A toy quadcopter drives each propeller through a small right-angle gear pair. This part is the driving gear on the motor.

- Motor shaft: 0.8 mm, knurled, standing 4.2 mm out of the can.
- Driven gear: 36 teeth, module 0.3, 20° pressure angle. Its axis crosses the motor's at right angles, 8.6 mm from the can's face. Its teeth lie 5.2 to 6.0 mm from that axis.
- Measured from the motor's axis, the driven teeth have tips at 0.95 mm (inner end) and 0.88 mm (outer end), and roots at 1.6 mm. That is in flight, when lift holds the driven gear up. Its shaft has 0.2 mm of end float, and at rest the gear lies on the pinion.
- Wanted reduction: a little over 5 to 1.
- Full load: 3.4 mN·m at the driven gear, at 9,900 rpm.
- Around the motor's nose there is a passage 3.6 mm across.
- It must never slip on the shaft, and must sit at the right depth without a gauge.

Four go into each aircraft, so 400,000 are made a year.

Seven teeth against 36 give 5.14 to 1. The pinion then turns at 51,000 rpm and carries 3.4 / 5.14 = 0.66 mN·m. I mould it in PA6, since teeth this small come straight from the tool.

The tip radius is 1.4 mm, which in flight leaves 0.2 mm to the driven gear's roots, less at rest, and fits the 3.6 mm passage. The root radius is 0.7 mm. With so few teeth the roots are thin, so the profile is shifted outward by 0.3 of the module to thicken them.

The bore is 0.75 mm for the 0.8 mm shaft. Held to ±0.032 mm, it is always at least 0.018 mm tight. It is blind and 2.6 mm deep, so the shaft's end stops the press and the gear stands 1.6 mm off the can. A small funnel starts the shaft. The length of 3.1 mm covers the driven teeth with room at both ends.

The part in CadQuery (millimetres):

```python
"""Pinion."""

import math
import cadquery as cq

MODULE = 0.3
PINION_TEETH = 7
PINION_SHIFT = 0.3
PRESSURE_ANGLE = 20
PINION_L, PINION_SEAT, PINION_TIP_R, PINION_ROOT_R = 3.1, 2.6, 1.4, 0.7  # its bore is blind, and stops the press
PINION_BORE = 0.75  # on the motor's knurled shaft


def polar(r, angle):
    return r * math.cos(math.radians(angle)), r * math.sin(math.radians(angle))


def tan(angle):
    return math.tan(math.radians(angle))


def tooth_half_angle(r):
    """Half the angle that a pinion tooth takes at radius r, in radians."""
    base = MODULE * PINION_TEETH / 2 * math.cos(math.radians(PRESSURE_ANGLE))
    involute = lambda angle: math.tan(angle) - angle
    return (math.pi / 2 + 2 * PINION_SHIFT * tan(PRESSURE_ANGLE)) / PINION_TEETH + involute(math.radians(PRESSURE_ANGLE)) - involute(math.acos(min(base / r, 1)))


def make_pinion():
    radii = [PINION_ROOT_R + (PINION_TIP_R - PINION_ROOT_R) * k / 10 for k in range(11)]
    half_angles = [math.degrees(tooth_half_angle(r)) for r in radii]
    step = 360 / PINION_TEETH
    profile = cq.Workplane("XY").moveTo(*polar(PINION_ROOT_R, -half_angles[0]))
    for k in range(PINION_TEETH):
        way = k * step
        rise, fall = ([polar(r, way + side * half) for r, half in zip(radii, half_angles)] for side in (-1, 1))
        profile = (
            profile.spline(rise[1:], includeCurrent=True)
            .threePointArc(polar(PINION_TIP_R, way), fall[-1])
            .spline(fall[-2::-1], includeCurrent=True)
            .threePointArc(polar(PINION_ROOT_R, way + step / 2), polar(PINION_ROOT_R, way + step - half_angles[0]))
        )
    pinion = profile.close().extrude(PINION_L)

    bore = PINION_BORE / 2
    hollow = (
        cq.Workplane("XZ")
        .polyline([(0, 0), (bore + 0.08, 0), (bore, 0.25), (bore, PINION_SEAT), (0, PINION_SEAT)])
        .close()
        .revolve(360, (0, 0, 0), (0, 1, 0))
    )
    return pinion.cut(hollow)


result = make_pinion()
```
